Where the lead leaves a waterproof servo, something has to keep water out and take the tugs.
- Lead: three cores side by side, each 1.3 mm across.
- Wall: 1.15 mm thick plastic, with a notch 5.2 mm wide and 2.1 mm high, open at the top. An aluminium case, with a 0.6 mm rubber cord round its edge, closes the notch when the servo is screwed together.
- The lead is already soldered inside when the wall goes on, so the part is fitted sideways into the notch.
- A pull of 50 N on the lead must not reach the solder joints.
- The cores bend sharply just outside; spare them the wall's edge.
- Outside, it has to pass a slot 9 mm wide and stay within 8 mm of the wall.
- Mud, hosing and sun; 5,000 a year.

It has to seal against plastic, a rubber cord and three round cores at once, so it is soft: silicone, compression moulded round a blade that leaves the way for the lead.

The neck is 5.5 x 2.4 mm in a 5.2 x 2.1 mm notch. That squeezes it by 0.15 mm at the bottom and at each side, and the case's cord presses on its top. Flanges 1.2 mm thick and 7.5 mm wide lie on both faces of the wall. The inner one takes light tugs, and the outer one covers the joint.

The inner flange does not hold the 50 N. Only its two ears catch the wall, with 2 x 1.2 x 2.4 = 5.8 mm² at their roots. That makes 8.7 MPa in shear, and silicone this soft folds out through the notch well before that. So the lead's designer is asked for a brass clip 7.5 mm wide, 2.4 mm high and 2 mm long, crimped round the cores against the inner flange: it can't pass the 5.2 mm notch. It overlaps the wall by 1.15 mm at each side, so 50 N on 2 x 1.15 x 2.1 = 4.8 mm² presses the plastic with about 10 MPa, which it bears easily. Put a heat-shrink sleeve under the clip, as bare brass can bite through the insulation and short the supply, and another over it, as there are solder joints on the board just above. Try the crimp at 50 N. Leave the cores 2 mm of slack between clip and solder, as the flange, 1.2 mm thick, gives under load. The clip belongs to the lead, so the program below draws only the grommet, with a flat inner face for the clip to bear on. Until the lead has its clip, the 50 N is not met, so settle that before the part is made.

The passage has a 1.2 mm round for each core, 0.1 mm tight. Squeeze alone would let tugs slide the cores through the seal, so they are bonded in with silicone. Over the full length of 8.7 mm the bond is 3 x π x 1.3 x 8.7 = 107 mm². Even the whole 50 N would put only about 0.5 MPa on it, but the flange can't pass that on to the wall: that takes the clip.

Outside, a nose 6.3 mm long and 5.9 mm wide makes the cores bend gradually, away from the wall's edge.

CAD program (CadQuery, mm):

```python
"""Grommet."""

import cadquery as cq

WALL = 1.15
FIT = 0.05  # added to the neck's length over the wall, and taken off the way a side round each core
WIRE_D = 1.3
GROMMET_H, GROMMET_NOSE, GROMMET_R = 2.4, (6.3, 5.9), 0.5
GROMMET_NECK = 5.5
GROMMET_FLANGE = (1.2, 7.5, 3.4)  # the clip on the lead is as wide, and bears on the inner flange


def grommet_slot():
    """The way of the flat three-core lead, tight on each core."""
    return (
        cq.Workplane("YZ")
        .rarray(WIRE_D, 1, 3, 1)
        .circle(WIRE_D / 2 - FIT)
        .extrude(GROMMET_NOSE[0], both=True)
        .union(cq.Workplane("YZ").rect(2 * WIRE_D, WIRE_D / 3).extrude(GROMMET_NOSE[0], both=True))
    )


def grommet_blank():
    """Along X; x = 0 is the outside of the end wall."""
    nose = (
        cq.Workplane("YZ")
        .rect(GROMMET_NOSE[1], GROMMET_H)
        .extrude(GROMMET_NOSE[0])
        .edges("|X")
        .fillet(GROMMET_R)
    )
    neck = cq.Workplane("YZ").rect(GROMMET_NECK, GROMMET_H).extrude(-WALL - FIT)
    inner_flange = (
        cq.Workplane("YZ", origin=(-WALL - FIT, 0, 0))
        .rect(GROMMET_FLANGE[1], GROMMET_H)
        .extrude(-GROMMET_FLANGE[0])
    )
    outer_flange = (
        cq.Workplane("YZ")
        .rect(*GROMMET_FLANGE[1:])
        .extrude(GROMMET_FLANGE[0])
        .edges("|X")
        .fillet(GROMMET_R)
    )
    return nose.union(outer_flange).union(neck).union(inner_flange)


result = grommet_blank().cut(grommet_slot())
```
